A battery of up to 165 x 60 mm rides on top of a drone's hub, and this part carries it clear of the hub plate's screw heads, which are 2.4 mm high. The plate offers four 3.4 mm holes in a rectangle, 52 mm along the battery by 62 mm across; its centre is the datum. Two clamp screws with 6 mm heads lie 38.5 mm outboard of that centre, 14.5 mm to either side, and must stay within reach of a screwdriver. The hub plate's outboard edge slopes away toward both ends. Straps or ties hold the battery, which loads the deck with 25 N in a hard turn. Each drone has two, so 400 a year, for use in the open.

25 N is a small load, so the deck is a flat 2 mm sheet of 5052-H32, laser-cut, deburred and powder coated. It measures 140 x 75 mm; the longest battery overhangs by 12.5 mm at each end.

Four holes, drilled to 4.2 mm, take self-clinching standoffs. These raise the deck above the screw heads, leave room for a strap beneath and keep nuts off the battery's side.

A notch in the outboard edge, 39 mm long and 4 mm deep, clears the clamp screws' heads by 2 mm. The outboard corners are cut back along the hub plate's edge. Two slots of 26 x 5 mm, 52 mm apart, take the ties. A window of 54 x 38 mm in the middle and one toward each end save mass. The corners of outline and windows are rounded at 4 mm, those of the notch at 1.5 mm.

CAD program (FreeCAD, mm):

```python
"""Battery deck. +y is outboard. Straps pass between it and the hub plate; ties go through its slots."""

import FreeCAD as App
import Part
from FreeCAD import Vector

RIM_R = 118  # hub's centre to the middle of the hub plate's outboard edge
STANDOFF_D = 4.2
PLATE_T = 2
CORNER_R = 1.5
SADDLE_BOLT_SPAN = 29
SADDLE_L = 41
CLAMP_R = RIM_R - SADDLE_L / 2
DECK_PITCH_X, DECK_PITCH_Y, DECK_Y = 52, 62, 59
DECK_L, DECK_END_W, DECK_EDGE, DECK_R = 140, 45, 6.5, 4  # its outer corners are cut back along the plate's edge
TIE_L, TIE_W, TIE_PITCH = 26, 5, 52
DECK_WINDOW, END_WINDOW = (54, 38), ((33, -32), (64, -32), (64, 4), (33, 26))
DRIVER_ROOM = 10  # round the clamp screws beside a deck


def upright_edges(shape):
    return [e for e in shape.Edges if e.BoundBox.ZLength > PLATE_T / 2]


def rounded_prism(points, radius):
    corners = [Vector(x, y, 0) for x, y in points]
    face = Part.Face(Part.makePolygon(corners + corners[:1]))
    prism = face.extrude(Vector(0, 0, PLATE_T))
    return prism.makeFillet(radius, upright_edges(prism))


def rounded_box(length, width, radius, y=0):
    a, b = length / 2, width / 2
    return rounded_prism([(-a, y - b), (a, y - b), (a, y + b), (-a, y + b)], radius)


def slot(length, width, y):
    r = width / 2
    a = length / 2 - r
    wire = Part.Wire([
        Part.LineSegment(Vector(-a, y - r, 0), Vector(a, y - r, 0)).toShape(),
        Part.Arc(Vector(a, y - r, 0), Vector(a + r, y, 0), Vector(a, y + r, 0)).toShape(),
        Part.LineSegment(Vector(a, y + r, 0), Vector(-a, y + r, 0)).toShape(),
        Part.Arc(Vector(-a, y + r, 0), Vector(-a - r, y, 0), Vector(-a, y - r, 0)).toShape(),
    ])
    return Part.Face(wire).extrude(Vector(0, 0, PLATE_T))


side = DECK_PITCH_Y / 2 + DECK_EDGE
half = [(DECK_L / 2, -side), (DECK_L / 2, DECK_END_W - side), (DECK_PITCH_X / 2 + DECK_R / 2, side)]
deck = rounded_prism(half + [(-x, y) for x, y in reversed(half)], DECK_R)

# room for the clamp screws, with the corners at its mouth rounded
room_l = SADDLE_BOLT_SPAN + DRIVER_ROOM
deck = deck.cut(rounded_box(room_l, DRIVER_ROOM, CORNER_R, CLAMP_R - DECK_Y))
mouth = [
    e for e in upright_edges(deck)
    if abs(abs(e.CenterOfMass.x) - room_l / 2) < 0.01 and abs(e.CenterOfMass.y - side) < 0.01
]
deck = deck.makeFillet(CORNER_R, mouth)

openings = [rounded_box(*DECK_WINDOW, DECK_R)]
for i in (-1, 1):
    openings.append(slot(TIE_L, TIE_W, i * TIE_PITCH / 2))
    for j in (-1, 1):
        centre = Vector(i * DECK_PITCH_X / 2, j * DECK_PITCH_Y / 2, 0)
        openings.append(Part.makeCylinder(STANDOFF_D / 2, PLATE_T, centre))

end = rounded_prism(END_WINDOW, DECK_R)
openings += [end, end.mirror(Vector(0, 0, 0), Vector(1, 0, 0))]

for opening in openings:
    deck = deck.cut(opening)

result = deck
Part.show(result)
```
